A robot charges by backing against a dock with sprung fingers. This is the bar that one finger touches.
- Datum: the bar's centre, on the flat face of a 2.5 mm plastic panel. A second bar lies 25 mm above or below. Midway between the two, a dock sensor looks out through an opening in the panel, 24.3 mm wide and 10.3 mm high.
- The finger is 10 mm wide, and may arrive 25 mm off centre to either side. It must lie fully on the bar.
- Two M3 x 8 screws come through the panel from inside, 22 mm to either side of centre. They must not reach the touching face.
- It carries 5 A for several hours a day, and is wiped with kitchen cleaners.
- 3,000 a year, and no tooling money.

The finger needs 25 + 5 = 30 mm to each side, so 70 mm of length leaves 5 mm spare at each end. I saw it from drawn C360 brass bar, which conducts well, taps cleanly and needs no tool of its own. Nickel plating keeps the face from tarnishing.

The current doesn't set the section: 5 A through 46 mm² is almost nothing. The screws do. An M3 x 8 passes 2.5 mm of panel and goes at most 5.5 mm into the bar, so a thickness of 6 mm keeps its tip 0.5 mm below the touching face. That lets the two threads run right through, which is easier than tapping blind holes. The 8 mm width leaves 2.5 mm of metal beside each thread, and 17 mm to the next bar. The sensor's opening takes 10.3 mm of that, so 3.35 mm of panel is left on each side of it. The long edges are rounded 1.5 mm, so a finger slides on and doesn't catch. Stock bar has sharp corners, so a standard corner-rounding cutter runs along them before the bar is sawn.

The model, in build123d:

```python
"""Charge contact. The origin is the middle of the bar, 3 mm out from the panel's face; x runs along the bar, and z points out to the finger."""

from build123d import *

SIDES = (1, -1)
CONTACT_L = 70
CONTACT_W = 8
CONTACT_T = 6
CONTACT_R = 1.5
CONTACT_PITCH = 44


def panel(length, width, radius):
    with BuildSketch() as shape:
        RectangleRounded(length, width, radius)
    return shape.sketch.face()


with BuildPart() as bar:
    extrude(Plane.YZ * panel(CONTACT_W, CONTACT_T, CONTACT_R), amount=CONTACT_L / 2, both=True)
    with Locations(*[(s * CONTACT_PITCH / 2, 0, CONTACT_T / 2) for s in SIDES]):
        Hole(3 / 2)

result = bar.part
```
